This beam forms the right side of a cargo drone's frame and carries its batteries and cargo. From its centre, y runs rearward and z up. Corner blocks with shoulders 484 mm apart enter each end by 42 mm, with tenons 23.4 x 73 mm, slotted between z ±22; M5 screws enter them from above and below at y ±210 and ±232. The blocks are 80 mm high and flush.

A cargo plate meets the inner face with two M6 threads, at y 3.3, z -15.6 and y -3.3, z 15.6. A battery tub hangs below on M6 screws at y ±45 and ±130. Posts are bolted across with M5 at (-182, 22), (-160, -4), (106, -4) and (178, 22). A cover on the outer face takes 4.2 mm tapping screws at y -108 and 52, z 0. A signal cable enters and leaves inside at y ±218, z 8. Full thrust bends the middle with 590 N m. We need 300 a year.

Bending decides the section and the tenons decide its inside. A 6061-T6 box of 80 x 30 x 3 mm fits both, with 0.3 mm a side across and 0.5 mm above and below for epoxy. The worst place is at y ±45, where a 9 mm hole weakens the stretched lower wall: 557 N m there gives about 55 MPa.

The cargo plate's screws must bear on the inner wall, or tightening them would squeeze the box. So the outer wall has 12 mm access holes for head and key, and the inner wall has 6.6 mm holes. The outer cover later hides the access holes.

Nobody can hold a nut inside, so the tub's screws get countersunk rivet nuts in the lower wall, which leave its face flat for the tub's rim. The cable passes through two 15 mm grommet holes in the inner wall, in line with the slots of the tenons. Between them it hangs free and can sag onto the cover's screws. Pointed 13 mm screws would reach 7.5 mm into the beam, end within 1.5 mm of the cable and could chafe it through. So the cover's designer is asked for flat-ended screws 9.5 mm long, which reach in only 4 mm and still fill the wall with thread. The cable can still touch them, so the wiring's designer is asked for a braided sleeve on it, 500 mm long, to pass through both grommets.

Sawing and a drill jig are enough for this shape. It is anodised afterwards.

CAD program (FreeCAD, mm):

```python
"""Side beam right."""

import FreeCAD as App
import Part
from FreeCAD import Vector

FRAME_Z, FRAME_SLOPE = 564, 12                  # the frame falls toward the tail
BEAM_W, BEAM_H, BEAM_WALL, BEAM_R = 30, 80, 3, 1
SIDE_HALF = 242
SIDE_SCREWS = (210, 232)
TUB_SCREWS, SLING_SCREWS, ACCESS_D = (-130, -45, 45, 130), (548, 580), 12
BEAM_GROMMET_Y, BEAM_CABLE_Z = 218, 8           # the signal cables run aft inside the side beams
RIVET_NUTS = {4: (6, 9, 10), 6: (9, 11, 15)}    # body, head and length
BRUSHED = 0.3                                   # the burr is taken off the beams' sawn ends
SIDE_COVER_Y = -28
SIDE_COVER_SCREW = 80                           # flat-ended screws, 9.5 long: the sleeved signal cable can touch them
POST_BOLTS = ([(-182, 22), (-160, -4), (-202, 88)], [(106, -4), (178, 22), (174, 106)])
GROMMET_D = 15
TAPPING_HOLE = 3.3
CLEAR = {3: 3.4, 4: 4.5, 5: 5.5, 6: 6.6, 8: 9, 10: 10.5}
X = Vector(1, 0, 0)
Z = Vector(0, 0, 1)


def bore(at, along, d, depth, kind="plain"):  # kind: plain or sunk (countersunk 1 deep)
    cutter = Part.makeCylinder(d / 2, depth + 1, at - along, along)
    if kind == "sunk":
        cutter = cutter.fuse(Part.makeCone(d / 2 + 1, d / 2 - 1, 2, at, along))
    return cutter


CORNERS = [(1, -1), (-1, -1), (1, 1), (-1, 1)]
FRAME = App.Placement(Vector(0, 0, FRAME_Z), App.Rotation(X, -FRAME_SLOPE))


def side_beam_bores(side):
    """The cargo plate's screws go in through the outer wall, under the outer cover."""
    def across(s, y, z, d):
        return bore(Vector(s * side * BEAM_W / 2, y, z), X * (-s * side), d, BEAM_WALL + 1)

    bores = [bore(Vector(0, sy * y, s * BEAM_H / 2), Z * (-s), CLEAR[5], BEAM_WALL + 1) for y in SIDE_SCREWS for sy, s in CORNERS]
    for z in SLING_SCREWS:
        p = FRAME.inverse().multVec(Vector(0, 0, z))
        bores += [across(s, p.y, p.z, d) for s, d in ((1, ACCESS_D), (-1, CLEAR[6]))]
    bores += [across(s, y, z, CLEAR[5]) for bolts in POST_BOLTS for y, z in bolts if z < BEAM_H / 2 for s in (1, -1)]
    bores += [across(1, SIDE_COVER_Y + s * SIDE_COVER_SCREW, 0, TAPPING_HOLE) for s in (1, -1)]
    bores += [across(-1, s * BEAM_GROMMET_Y, BEAM_CABLE_Z, GROMMET_D) for s in (1, -1)]
    return bores + [bore(Vector(0, y, -BEAM_H / 2), Z, RIVET_NUTS[6][0], BEAM_WALL + 1, "sunk") for y in TUB_SCREWS]


half = SIDE_HALF
bores = side_beam_bores(-1)

part = Part.makeBox(BEAM_W, 2 * half, BEAM_H, Vector(-BEAM_W / 2, -half, -BEAM_H / 2))
part = part.makeFillet(BEAM_R, [e for e in part.Edges if abs(e.CenterOfMass.y) < 1e-6])
part = part.cut(Part.makeBox(BEAM_W - 2 * BEAM_WALL, 2 * half, BEAM_H - 2 * BEAM_WALL,
                             Vector(BEAM_WALL - BEAM_W / 2, -half, BEAM_WALL - BEAM_H / 2)))
part = part.makeChamfer(BRUSHED, [e for e in part.Edges if abs(abs(e.CenterOfMass.y) - half) < 1e-6])

result = part.cut(bores)
Part.show(result)
```
